A treadmill's motor controller needs a carrier under the front of the deck. The datum is the lower edge of the rear face of a 50 mm square steel cross tube, below the board's middle: x to the right, y to the rear, z up.

- Its top face lies at z -8.
- Board: four press-in standoffs with 4.2 mm shanks at x ±70, y 20 and 140.
- Heat sink: two M4 screws from below at x ±40, y 150.
- Controller cover: M4 screws from above at x ±87.5, y 105.
- Cable clip: M4 at x 81.5, y 168.
- Belly pan: M4 from below at x 64, y 40.
- Everything on it weighs up to 2 kg and is shaken with up to 5 g by footfalls.
- Only the cross tube can carry it.
- 30,000 a year.

Hung from one tube, the shelf is a cantilever, so it is one stamping of 4 mm mild steel with a flange bent up along its front. The flange is 45 mm high and overlaps the tube's rear face by 33 mm, where it is welded. 2 kg at 5 g on a lever of 95 mm gives 9.3 Nm. Over a width of 186 mm that is 19 MPa.

The sheet is thick enough to be tapped: M4 finds more than five turns in 4 mm, so cover, clip and pan need no nuts. These holes are drilled after stamping. Beside the cover's screws only 3.5 mm of metal remains, less than one thickness, and punching would tear it.

The standoff holes (4.2 mm) and heat sink holes (4.5 mm) are wider than the sheet is thick and are punched with the outline. The plate ends 160 mm behind the tube, except for a tongue 31 mm wide that runs on to 180 mm under the cable clip.

CAD program (CadQuery, mm):

```python
"""Board shelf. x and z run as in the brief, but y runs forward, toward the tube. The origin lies 8 mm behind the brief's datum and 12 mm below it."""

from math import cos, radians, sin
import cadquery as cq

SIDES = (1, -1)
SHEET = 4
FRAME_END = 1925
FRONT_CROSS = (50, 50, 5)
FRONT_CROSS_Y = FRAME_END - FRONT_CROSS[0] / 2
SHELF_Y, SHELF_X = FRONT_CROSS_Y - FRONT_CROSS[0] / 2, 218
BOARD_AT = (SHELF_X, 1795)
BOARD_HOLES = (140, 120)
SINK = (113, 8, 80)
SINK_Y = 1729
SINK_FEET = (-40, 40)
CASE_EARS = 1770
CASE_SCREWS = [(SHELF_X + s * 87.5, CASE_EARS) for s in SIDES]
SHELF_CLIP = (299.5, 1707)
PAN_SCREW = (282, 1835)

BOARD_POSTS = [(BOARD_AT[0] + i * BOARD_HOLES[0] / 2, BOARD_AT[1] + j * BOARD_HOLES[1] / 2) for i in SIDES for j in SIDES]
SINK_SCREWS = [(SHELF_X + x, SINK_Y - SINK[1] / 2) for x in SINK_FEET]

WIDTH = 186
FLANGE = 45
CORNER = 6
inner, outer = SHEET, 2 * SHEET
half = radians(45)

# Sheet on z = 0, with rounded corners away from the flange
shelf = (
    cq.Workplane("XY")
    .polyline([(-93, 0), (-93, -152), (62, -152), (62, -172), (93, -172), (93, 0)])
    .close()
    .extrude(SHEET)
    .edges("|Z and (not >Y)")
    .fillet(CORNER)
)

for d, points in ((4.2, BOARD_POSTS), (4.5, SINK_SCREWS), (4, [PAN_SCREW, SHELF_CLIP, *CASE_SCREWS])):
    holes = (
        cq.Workplane("XY")
        .pushPoints([(x - SHELF_X, y - SHELF_Y + 2 * SHEET) for x, y in points])
        .circle(d / 2)
        .extrude(SHEET)
    )
    shelf = shelf.cut(holes)

# The flange rises from the edge on y = 0
flange = (
    cq.Workplane("YZ", origin=(-WIDTH / 2, 0, 0))
    .moveTo(0, 0)
    .threePointArc((outer * sin(half), outer - outer * cos(half)), (outer, outer))
    .lineTo(outer, FLANGE)
    .lineTo(inner, FLANGE)
    .lineTo(inner, outer)
    .threePointArc((inner * sin(half), outer - inner * cos(half)), (0, SHEET))
    .close()
    .extrude(WIDTH)
)

result = shelf.union(flange)
```
